A robot's wrist head turns between two cheeks. A reducer in one cheek fixes it sideways. A thin ball bearing in the other only supports it, and must be free to shift a little sideways without leaving its seat.

Datum: the flat floor round the bearing's seat, positive outward.
- Bearing: 55 mm bore, 68 mm outside, 7 mm wide. The seat is 68 mm across and 7 mm deep.
- In its normal place the outer ring stands 0.4 mm above the floor. It needs 0.4 mm of travel each way.
- A rotating collar, 59 mm across, passes through the middle.
- M4 threads in the floor: four on a 78 mm circle.
- The pocket round it is 102 mm across.
- Sideways force: only the drag of the sliding ring.
- 400 a year.

With almost no force to carry, a flat ring under four screws is enough. What matters is the gap.

The outer ring stands 0.4 mm out and may move another 0.4, so the ring's underside is recessed by 0.8 mm. The recess is 69 mm across, 1 mm more than the bearing. Outside it the retainer sits flat on the floor, so with the recess toward the bearing, tightening the screws can't pinch it.

The screws fit the ring either way up, though. Turned over, its flat face would push the outer ring 0.4 mm in, clamp it against the bottom of its seat and load the balls sideways. The part as drawn has no mark against that. Before it is made, add the word OUT on the face without the recess, engraved by the laser that cuts the ring.

The opening is 64 mm. That covers the outer ring by 2 mm all round and clears the 59 mm collar by 2.5 mm. The outside is 90 mm, which leaves 6 mm from the hole centres to the edge and fits well inside the pocket.

I cut it from 3 mm DC01 sheet by laser, then turn the recess in soft jaws, which leaves 2.2 mm over the bearing. Zinc plating finishes it.

CAD program (CadQuery, mm):

```python
"""Bearing retainer."""

import cadquery as cq

FLOAT = 0.4  # end play of a bearing ring that slides in its seat
CLEAR = {3: 3.4, 4: 4.5, 5: 5.5, 6: 6.6, 8: 9, 10: 11}
BEARINGS = {"6816": (80, 100, 10), "6812": (60, 78, 10), "6711": (55, 68, 7), "6900": (10, 22, 6), "6300": (10, 35, 11)}
RETAINER_CIRCLE, RETAINER_T = 78, 3  # the reducer in the other cheek locates the head, so this bearing floats

outside = RETAINER_CIRCLE + 12
inside = BEARINGS["6711"][1] - 4
recess = BEARINGS["6711"][1] + 1

result = (
    cq.Workplane("XY")
    .circle(outside / 2)
    .circle(inside / 2)
    .extrude(RETAINER_T)
    .faces(">Z")
    .workplane(origin=(0, 0, RETAINER_T))
    .polarArray(RETAINER_CIRCLE / 2, 45, 360, 4)
    .hole(CLEAR[4])
    .cut(cq.Workplane("XY").circle(recess / 2).extrude(2 * FLOAT))
)
```
